The side walls of a service robot's base lean inward by 3° as they rise, and each must be tied to two horizontal plates, the chassis and the deck, at eight places in all, left and right. Measured from the line where the wall's inner face meets the top of a plate, the plate has a tapped M5 hole 19 mm inward and the wall a tapped M4 hole 19 mm up its face, both in one upright plane. A trolley that hits the cover can put 200 N inward on a single joint; the robot works indoors in the dry, and 480 of these pieces are needed a year.

The piece joins two faces that stand at 87° to each other, so a bent strip does it. Both legs are 30 mm long and 30 mm wide, in 3.42 mm aluminium 5052-H32, which bends at an inside radius equal to its thickness without trouble.

200 N at 19 mm gives 3.8 N m. The weakest section is the foot beside its 5.5 mm hole: 24.5 mm wide, 48 mm³, so 80 MPa, about half of what the sheet bears before it yields.

The bend is set to the wall's lean, so the screws pull both legs flat and don't twist the wall. The holes, 5.5 mm in the foot and 4.5 mm in the wall leg, lie on the middle line. That makes the piece symmetrical, and one part serves both sides and both plates. The laser cuts blank and holes together, one bend follows, and tumbling takes off the edges.

The model, in build123d:

```python
"""Frame angle."""

import math
from build123d import *

CLEAR = {2: 2.4, 2.5: 2.9, 3: 3.4, 4: 4.5, 5: 5.5, 6: 6.6, 8: 9}  # clearance holes


def sin(angle):
    return math.sin(math.radians(angle))


def cos(angle):
    return math.cos(math.radians(angle))


def tan(angle):
    return math.tan(math.radians(angle))


def polar(radius, angle):
    return radius * cos(angle), radius * sin(angle)


def sense(points):
    """1 if the points run anticlockwise, else -1."""
    return math.copysign(1, sum(a[0] * b[1] - a[1] * b[0] for a, b in zip(points, [*points[1:], points[0]])))


def outline(points, plane=Plane.XY):
    """A face through points (u, v), or (u, v, corner radius)."""
    points, corners, edges = list(points)[:: int(sense(points))], [], []
    for a, b, c in zip([points[-1], *points], points, [*points[1:], points[0]]):
        corner = Vector(b[:2])
        u, v = (Vector(a[:2]) - corner).normalized(), (Vector(c[:2]) - corner).normalized()
        radius, half = b[2] if len(b) == 3 else 0, u.get_angle(v) / 2
        corners.append((corner + u * (radius / tan(half)), corner + v * (radius / tan(half)), radius and corner + (u + v).normalized() * (radius / sin(half) - radius)))
    for (start, end, crown), (onward, _, _) in zip(corners, [*corners[1:], corners[0]]):
        if (end - start).length > 1e-6:
            edges.append(Edge.make_three_point_arc(start, crown, end))
        if (onward - end).length > 1e-6:
            edges.append(Edge.make_line(end, onward))
    return plane * Face(Wire(edges))


def facing(point, way):
    """The place of a screw whose head bears at point and looks along way."""
    return Plane(point, z_dir=way).location


def bores(places, diameter, depth=12, above=3):
    """Drilled holes under places."""
    return [place * Solid.make_cylinder(diameter / 2, depth + above, Plane.XY.offset(-depth)) for place in places]


def along_y(points, y0, y1):
    return Solid.extrude(outline(points, Plane.XZ.offset(-y0)), (0, y1 - y0, 0))


def folded(path, thickness, radius):
    """The section of a bent strip that lies to the left of path; radius is that inside each bend."""
    ways = [(Vector(b) - Vector(a)).normalized() for a, b in zip(path, path[1:])]
    near, far = [], []
    for (x, y), u, v in zip(path, [ways[0], *ways], [*ways, ways[-1]]):
        shift, turn = Vector(-u.Y - v.Y, u.X + v.X) * (thickness / (1 + u.dot(v))), u.cross(v).Z
        near.append((x, y, turn and radius + thickness * (turn > 0)))
        far.append((x + shift.X, y + shift.Y, turn and radius + thickness * (turn < 0)))
    return near + far[::-1]


LEAN = 3
SHEET = 3.42
FRAME_ANGLE = 30
FRAME_ANGLE_HOLE = 19
FRAME_ANGLE_FOOT = Pos(-FRAME_ANGLE_HOLE, 0, SHEET)
FRAME_ANGLE_WALL = Rot(0, -LEAN, 0) * facing((-SHEET, 0, FRAME_ANGLE_HOLE), (-1, 0, 0))


def strip(path, thickness, width):
    """A strip across y, bent along path (x, z) with an inside radius of its thickness."""
    return along_y(folded(path, thickness, thickness), -width / 2, width / 2)


with BuildPart() as angle:
    add(strip([(-FRAME_ANGLE, 0), (0, 0), polar(FRAME_ANGLE, 90 + LEAN)], SHEET, FRAME_ANGLE))
    add(bores([FRAME_ANGLE_FOOT], CLEAR[5]) + bores([FRAME_ANGLE_WALL], CLEAR[4]), mode=Mode.SUBTRACT)

result = angle.part
```
